Two of these stand left and right in the base of a delivery robot and carry its body and load, about 31 kg together, on the lower plate. One design must serve both sides, turned end for end.

Measure from the robot's axis and the lower plate's top: x sideways, y rearward, z up, mm. The lower plate has M6 threads at x 98, y 0 and ±60; their screws are driven from above. The deck lies at z 146 and is held by M6 bolts that come down at x 98, y ±95. On the outer face sits the wheel's bump stop, an angle 42 long with M6 bolts at y 19 and 41, z 87.5. It pushes up with 285 N at x 131.5. A cable clamp needs M3 at y −100, z 83.

Circuit boards reach x 85 from inside, and the moving wheel unit comes to x 119 from outside. 4,000 a year.

A channel answers this: a web to carry the wheel's stop, and two flanges to meet the plate and the deck. It is laser cut from 3 mm steel S235, folded twice and zinc plated. The web's outer face is at x 116, 3 mm from the wheel unit. The flanges are 28 mm wide and end 3 mm short of the boards.

The bump stop pushes 17 mm from the middle of the web's thickness and loads it with 285 × 17 = 4.8 N m. If only the 42 mm of web behind the angle took it, less two 8.7 mm holes, the stress would be 4,845 / (24.6 × 3² / 6) = 131 MPa, 56% of the yield of S235.

Sheet of 3 mm holds too little M6 thread, so the bolts from the deck and the bump stop go into clinch nuts. The cable clamp's M3 is tapped directly. The upper flange has a 9 mm hole over each lower screw, for the key.

To serve both sides, the web's holes are mirrored about the middle. Each plate then has two spare holes and one spare thread.

The model, in CadQuery:

```python
"""Side plate. A channel; its back is x = 0 and it stands on z = 0."""

import cadquery as cq

CHASSIS_Z = 96
CHASSIS_T = 6
BASE_Z = 248
CHASSIS_TOP = CHASSIS_Z + CHASSIS_T
SIDE_X, SIDE_T, SIDE_L, SIDE_FLANGE, FLANGE_X = 116, 3, 250, 28, 98
CLEAR = {3: 3.4, 4: 4.5, 5: 5.5, 6: 6.6}  # clearance holes; a hole of the nominal size is tapped
CLINCH_HOLE_M6 = 8.7
RISE = 12.5
CARRIAGE_H = 75
CARRIAGE_LOW = 54
CARRIAGE_TOP = CARRIAGE_LOW + CARRIAGE_H
CLAMP_SCREW = (-100, 185)
BUFFER = (20, 25)
BUMP_Y, BUMP_Z, BUFFER_ANGLE_HOLE = 30, CARRIAGE_TOP + RISE + BUFFER[1], (11, 23)


def pair(x, y):
    return [(-x, y), (x, y)]


SIDE_HOLES_Y, GAP_POST_Y = (-60, 0, 60), 95
BUFFER_ANGLE_BOLTS = [(BUMP_Y + y, BUMP_Z + z) for y, z in pair(*BUFFER_ANGLE_HOLE)]


def rounds(d, low, high, at, on=cq.Plane.XY()):
    """Round bosses or holes, d across."""
    return cq.Workplane(on).workplane(offset=low).pushPoints(at).circle(d / 2).extrude(high - low)


def block(x, y, z, r):
    """A block behind x = 0, standing on z = 0, with its two long front edges rounded."""
    return (
        cq.Workplane("XY")
        .box(x, y, z, centered=(False, True, False))
        .translate((-x, 0, 0))
        .edges("|Y and >X")
        .fillet(r)
    )


high, t = BASE_Z - CHASSIS_TOP, SIDE_T
web = cq.Plane.YZ(origin=(0, 0, -CHASSIS_TOP))
flange_holes = [(FLANGE_X - SIDE_X, y) for y in SIDE_HOLES_Y]
post_holes = [(FLANGE_X - SIDE_X, y) for y in (-GAP_POST_Y, GAP_POST_Y)]

# the inside radius is one thickness
result = (
    block(SIDE_FLANGE, SIDE_L, high, 2 * t)
    .cut(block(SIDE_FLANGE - t, SIDE_L, high - 2 * t, t).translate((-t, 0, t)))
    .cut(rounds(CLEAR[6], 0, t, flange_holes))
    .cut(rounds(9, high - t, high, flange_holes))  # the screwdriver passes these
    .cut(rounds(CLINCH_HOLE_M6, high - t, high, post_holes))
    .cut(rounds(CLINCH_HOLE_M6, -t, 0, [p for bolt in BUFFER_ANGLE_BOLTS for p in pair(*bolt)], web))  # one plate serves both sides
    .cut(rounds(3, -t, 0, pair(*CLAMP_SCREW), web))
)
```
